A carriage must follow the rope along a hoist drum. Distances count outward from the drum's axis, heights from it, depths forward from the carriage's rear face.

- Two fixed 10 mm steel rods, held in aluminium plates, 98 mm out, at heights +24 and -24.
- A 5 mm follower pin at height 0, depth 21, reaching into the drum's groove 55 mm out.
- A sprung pulley arm at depth 0 to 10, 16 mm wide. It pivots 70 mm out at +12 on an M10 insert and swings 10 degrees; at each end of the swing it stops against the carriage 88 mm out, below -22 and above +26. Its 6.5 mm spring presses with up to 61 N at height -10, which puts up to 19 N on the rope at the pulley, 70 mm below the pivot.
- A slack-rope switch at depth 10, with M2 screws 95.8 mm out, at +44.25 and +53.75.
- Three M5 strikers along the travel, 120.8 mm out, at +2.5, +18.5 and -18.5.

Travel is 35 mm at 12 mm/s, unlubricated, 5 °C to a warm housing. Stay between 58 and 128 mm out. 100 a year.

The follower pushes 43 mm away from the rods, so the carriage could tilt and jam. With friction at 0.2 it needs more than 2 x 0.2 x 43 = 17 mm of guiding length; it has 29 mm.

Acetal slides dry on steel rods but grows with heat, more than the aluminium plates that space the rods. So only the lower rod has a round bore, 10.1 mm. The upper one runs in a slot 11 mm high, which stops rotation and leaves room to grow.

The rear 10 mm is cut back to a spine 20 mm wide. Pulley arm and switch sit on that step, and the spine's side stops the arm and takes the spring in a 9 mm deep seat. A lug 10 mm thick reaches back to 127 mm for the strikers.

At 100 a year the block is milled, outline and rod holes in one set-up so that they agree. The cross holes are drilled in a jig. The follower's hole is 4.9 mm, a press fit.

The part in build123d (millimetres):

```python
"""Guide carriage. The drum's axis is the z axis; z runs forward from the carriage's rear face, y up and -x outward.
The rocker (the pulley arm) and the slack switch sit on the step beside its spine, the three strikers in its lug.
The lower rod guides it; the upper one runs in a slot, which lets the acetal grow and shrink."""

from build123d import *

PITCH = {2: 0.4, 3: 0.5, 4: 0.7, 5: 0.8, 6: 1, 8: 1.25, 10: 1.5, 12: 1.75, 16: 2}
THREAD_DEPTH = {2: 7, 3: 8, 4: 10, 5: 12, 6: 13, 8: 22, 12: 43, 16: 34}  # of blind holes
PLASTIC_PRESS = 0.1
SHOULDER_L = 10
GROOVE_PITCH = 6
CARRIAGE_X, CARRIAGE_Z, CARRIAGE_T, CARRIAGE_Y, CARRIAGE_LUG = (-108, -88, -60), (-36, 36, 62), 29, 15, (-127, 24)
ROD_D = 10
ROD_X = -98
ROD_Z = 24
ROD_PLAY = 0.1
ROD_SLOT_L = 11
FOLLOWER_D, FOLLOWER_SEAT, PIVOT_INSERT = 5, 12, (10, 14)
STRIKER = (5, 18, 2.4, 2.3)
LIMITS = ((-1, 0, 0), (1, 21, 0), (-1, -21, 0.4))  # upper, lower and final switch: end of the travel (-1 front, 1 rear), height, how far its striker lags
ROCKER_X = -70
ROCKER_Z = 12
SPRING_Z = -10
SPRING_POCKET = (7, 3)
SPRING_SEAT = 9
SWITCH_SCREWS = 9.5
SWITCH_T = 6.4
PLUNGER_X = -2.5
PLUNGER_PRESSED = 7.8
SLACK_SWITCH_Z = 49
SWITCH_BAR_X = -124
UP = (0, 0, 1)
DOWN = (0, 0, -1)
RIGHT = (1, 0, 0)
BACK = (0, 1, 0)
SIDES = (-1, 1)


def at(x, y, z, axis=UP, across=None):
    """A place whose z lies along axis and whose x lies along across."""
    return Plane((x, y, z), across or (BACK if axis[0] else RIGHT), axis).location


def between(u0, u1, v0, v1, mode=Mode.ADD):
    """A rectangle by its edges, in the open sketch."""
    with Locations(((u0 + u1) / 2, (v0 + v1) / 2)):
        Rectangle(abs(u1 - u0), abs(v1 - v0), mode=mode)


def outline(*corners):
    """A turned outline from (diameter, z) or (diameter, z, chamfer), as (radius, z)."""
    flat, points = [Vector(c[0] / 2, c[1]) for c in corners], []
    for k, corner in enumerate(corners):
        here, beside = flat[k], (flat[k - 1], flat[(k + 1) % len(flat)])
        points += [here + (p - here).normalized() * corner[2] for p in beside] if len(corner) > 2 else [here]
    return [(p.X, p.Y) for p in points]


def turned(*corners):
    with BuildPart() as part:
        with BuildSketch(Plane.XZ):
            Polygon(*outline(*corners), align=None)
        revolve(axis=Axis.Z)
    return part.part


def tap_drill(d):
    return round(d - PITCH[d] + 0.01, 1)


def tapped_hole(d):
    """A blind thread going down from z = 0; its core hole runs two pitches further."""
    core, depth, floor = tap_drill(d), THREAD_DEPTH[d], THREAD_DEPTH[d] + 2 * PITCH[d]
    return turned((0, 0), (d, 0), (d, -depth), (core, -depth), (core, -floor), (0, -floor - 0.3 * core))


ROD_HOLES = [(ROD_X, s * ROD_Z) for s in SIDES]
STRIKER_HOLES = [(SWITCH_BAR_X + SWITCH_T / 2, z + end * PLUNGER_X) for end, z, _ in LIMITS]
SLACK_SWITCH_HOLES = [(CARRIAGE_X[1] - PLUNGER_PRESSED, SLACK_SWITCH_Z + s * SWITCH_SCREWS / 2) for s in SIDES]


def carriage_outline():
    (back, wall, nose), (low, high, top), (lug, half) = CARRIAGE_X, CARRIAGE_Z, CARRIAGE_LUG
    with BuildSketch() as flat:
        Polygon((back, low), (nose, low), (nose, high), (wall, high), (wall, top), (back, top), (back, half), (lug, half), (lug, -half), (back, -half), align=None)
        fillet([flat.vertices().sort_by_distance((x, y, 0))[0] for x, y in ((wall, high), (back, half), (back, -half))], 6)
    return flat.sketch


(back, wall, nose), (low, high, top) = CARRIAGE_X, CARRIAGE_Z
with BuildPart() as carriage:
    extrude(carriage_outline(), amount=CARRIAGE_T)
    with BuildSketch():
        between(back, nose, low, top)
        between(back, wall, low, high, Mode.SUBTRACT)
    extrude(amount=SHOULDER_L, mode=Mode.SUBTRACT)
    with BuildSketch(Plane.XY.offset(SHOULDER_L)):
        between(CARRIAGE_LUG[0], back, low, high)
    extrude(amount=CARRIAGE_T, mode=Mode.SUBTRACT)
    with Locations(ROD_HOLES[0]):
        Hole((ROD_D + ROD_PLAY) / 2)
    with BuildSketch(), Locations(ROD_HOLES[1]):
        SlotOverall(ROD_SLOT_L, ROD_D + ROD_PLAY, rotation=90)
    extrude(amount=CARRIAGE_T, mode=Mode.SUBTRACT)
    with Locations((ROCKER_X, ROCKER_Z)):
        Hole(PIVOT_INSERT[0] / 2)
    with Locations(*[at(x, y, SHOULDER_L, DOWN) for x, y in SLACK_SWITCH_HOLES]):
        add(tapped_hole(2), mode=Mode.SUBTRACT)
    with Locations(at(wall, SPRING_Z, SHOULDER_L / 2, RIGHT)):
        Hole(SPRING_POCKET[0] / 2, SPRING_SEAT)
    with Locations(at(nose, 0, CARRIAGE_Y + GROOVE_PITCH, RIGHT)):
        Hole((FOLLOWER_D - PLASTIC_PRESS) / 2, FOLLOWER_SEAT)
    with Locations(*STRIKER_HOLES):
        Hole(STRIKER[0] / 2)

result = carriage.part
```
